The front of our cleaning robot rests on one trailing caster; we need its fork. Measure from the swivel axis and the floor.

- Roller: 20 mm across, 14 mm wide and slightly crowned, on a steel axle 3 mm thick and 20 mm long. The axle lies 10 mm up and 7 mm behind the swivel axis. It stays still while the roller turns.
- Stem: 4 mm steel, fixed in the fork and turning in the chassis. Its lower end is at 21.2 mm. A collar, 7 mm across, has its underside at 27 mm.
- Well: 43 mm across at its mouth, 9.5 mm up, with a roof at 28 mm. The fork must turn freely in it all the way round.

Allow for the whole loaded robot, 35 N, landing on the roller as it drops off a door strip. Hair and wet dust get everywhere down here. 100,000 forks a year.

With 7 mm of trail, a 35 N landing puts 245 N mm into the joint between stem and fork. The stem is pressed 5.8 mm deep into a hub, which spreads this to about 6 × 245 / (4 × 5.8²) = 11 MPa. Acetal carries that, holds a press fit, and does not swell in wet dust.

The fork is moulded as a 2 mm disc with the hub on top and two cheeks below. The cheeks are 2.4 mm thick at the disc and leave 0.3 mm on each side of the roller. Draft thins them to 2.16 mm at the axle, where each takes 17.5 N on its hole, or 2.7 MPa. The holes are 0.06 mm under size, so they grip the axle. Two slides form them.

The disc's underside is at 21 mm, 1 mm above the roller. A skirt of 19.5 mm radius hangs down to 13.5 mm and keeps almost 2 mm from the well's wall. Coves of 1 mm join the cheeks to the disc.

The part in FreeCAD (millimetres):

```python
"""Caster fork."""

import FreeCAD as App
import Part
from FreeCAD import Vector
from math import acos, atan2, cos, degrees, hypot, radians, sin, tan


def polar(radius, angle, about=(0, 0)):
    return about[0] + radius * cos(radians(angle)), about[1] + radius * sin(radians(angle))


BORE_DRAFT = 0.6
THIN = 2
COVE = 1
CASTER_TRAIL = 7
CASTER_R = 10
CASTER_W = 14
CASTER_AXLE = 3
FORK_R = 19.5
FORK_Z = 21
FORK_SKIRT = 13.5
STEM_D = 4
CASTER_ROOF = 28


def links(a, b, x):
    """Two circles (y, z, radius), joined by their tangents, as a face at x."""
    way = degrees(atan2(b[1] - a[1], b[0] - a[0]))
    lean = degrees(acos((a[2] - b[2]) / hypot(b[0] - a[0], b[1] - a[1])))
    a0, a1, a2 = [Vector(x, *polar(a[2], angle, a)) for angle in (way + lean, way + 180, way - lean)]
    b0, b1, b2 = [Vector(x, *polar(b[2], angle, b)) for angle in (way - lean, way, way + lean)]
    outline = [
        Part.Arc(a0, a1, a2).toShape(),
        Part.LineSegment(a2, b0).toShape(),
        Part.Arc(b0, b1, b2).toShape(),
        Part.LineSegment(b2, a0).toShape(),
    ]
    return Part.Face(Part.Wire(outline))


def coved(solid, z, radius=COVE):
    """A wall that hangs from a floor at z, with a cove round its foot."""
    floor = Part.makeBox(400, 400, 5, Vector(-200, -200, z))
    joined = floor.fuse(solid)
    foot = [e for e in joined.Edges
            if e.Length < 100 and all(abs(v.Z - z) < 1e-4 for v in e.Vertexes)]
    return joined.makeFillet(radius, foot).cut(floor)


def turned(profile):
    """The profile (radius, height) revolved about the upright through the origin."""
    points = [Vector(r, 0, z) for r, z in profile]
    section = Part.Face(Part.makePolygon(points + points[:1]))
    return section.revolve(Vector(0, 0, 0), Vector(0, 0, 1), 360)


CASTER_HUB = (-CASTER_TRAIL, CASTER_R)
EAR_X, EAR_T = CASTER_W / 2 + 0.3, 2.4


def make_caster_fork():
    fork = turned([(0, FORK_Z), (FORK_R - 2.1, FORK_Z), (FORK_R - 1.9, FORK_SKIRT), (FORK_R, FORK_SKIRT), (FORK_R - 0.2, FORK_Z + 1), (FORK_R - 1.2, FORK_Z + THIN),
                   (4.2, FORK_Z + THIN), (4.1, CASTER_ROOF - 1), (0, CASTER_ROOF - 1)])
    corners = [e for e in fork.Edges if isinstance(e.Curve, Part.Circle)
               and min(abs(e.Curve.Radius - r) for r in (FORK_R - 2.1, 4.2)) < 1e-4]
    fork = fork.makeFillet(COVE, corners)

    cheek = links((*CASTER_HUB, 3.8), (-3, FORK_Z + 4, 10), -20).extrude(Vector(40, 0, 0))
    top = FORK_Z + 0.5
    lean = top * tan(radians(BORE_DRAFT))
    section = Part.Face(Part.makePolygon([
        Vector(EAR_X, -30, top),
        Vector(EAR_X + EAR_T, -30, top),
        Vector(EAR_X + EAR_T - lean, -30, 0),
        Vector(EAR_X + lean, -30, 0),
        Vector(EAR_X, -30, top),
    ]))
    ear = coved(cheek.common(section.extrude(Vector(0, 60, 0))), FORK_Z)
    for side in (ear, ear.mirror(Vector(0, 0, 0), Vector(1, 0, 0))):
        fork = fork.fuse(side).removeSplitter()

    axle = Part.makeCylinder((CASTER_AXLE - 0.06) / 2, 24, Vector(-12, *CASTER_HUB), Vector(1, 0, 0))
    stem = Part.makeCylinder((STEM_D - 0.06) / 2, CASTER_ROOF - FORK_Z, Vector(0, 0, FORK_Z))
    return fork.cut(axle).cut(stem).removeSplitter()


result = make_caster_fork()
Part.show(result)
```
